Ahead of each of four light detectors in a flow cytometer, a small lens must gather a parallel beam up to 5.5 mm wide while light from other directions is held back. The part that carries this lens sits in a 10 mm bore, 10 deep, in a black aluminium block; the bore's inner end is a shoulder round an 8 mm passage, from which the beam comes, and its outer end is covered by the detector's 6 mm mounting plate with a 3.4 mm hole on the axis. The lens is plano-convex, 6 mm across, 2.5 thick in the middle, and focuses 8.4 mm behind its flat face; it is glued in, nothing loads it, the place is dry at 15 to 30 °C, and 1,600 are needed a year.

A hole near the focus passes the gathered beam and little else. The lens sits at the inner end, in a seat 6.1 mm wide and 3 deep, so its curved face stays just below the rim. Its flat face rests on the ledge of a 5 mm bore, 7 mm from the outer end.

That end is a wall 1.5 mm thick with a 2.5 mm hole. Within the lens a beam of 5.5 mm narrows to 4.8 at the flat face, so the 5 mm bore lets it through whole. Even reckoned at the bore's full width, it has narrowed to 5 × (8.4 − 5.5) / 8.4 = 1.7 mm where it enters the hole, so it passes with 0.4 to spare all round. The wall stops three quarters of the 5 mm bore's area. Beyond the focus the mounting plate trims the beam's edge. So strongly curved a lens brings its edge rays together early, 7.5 mm behind the flat face, and at the plate's far side, 13 mm behind it, they are 4.8 × (13 − 7.5) / 7.5 = 3.5 mm apart, too wide for the 3.4 hole. That costs up to 4% of the light; the plate's hole must be opened to 4 mm before the plates are made.

The piece is 9.94 mm across and 10 long: it slides in by hand and is held between shoulder and plate. Black ABS absorbs most of what strikes it. It is turned, since 1,600 a year of so simple a shape don't call for a mould.

The model, in CadQuery:

```python
"""Light trap. Its lens focuses through the small hole at the far end."""

import cadquery as cq

LENS_SEAT = 6.1
APERTURE = 5
BARREL, SLIP, TRAP_L, SPIGOT = 10, 0.03, 10, 3
TRAP_BORES = [(LENS_SEAT, SPIGOT), (APERTURE, TRAP_L - 1.5), (2.5, TRAP_L + 1)]

trap = cq.Workplane("XY").circle(BARREL / 2 - SLIP).extrude(-TRAP_L)
for d, depth in TRAP_BORES:
    trap = trap.cut(cq.Workplane("XY").circle(d / 2).extrude(-depth))

result = trap
```
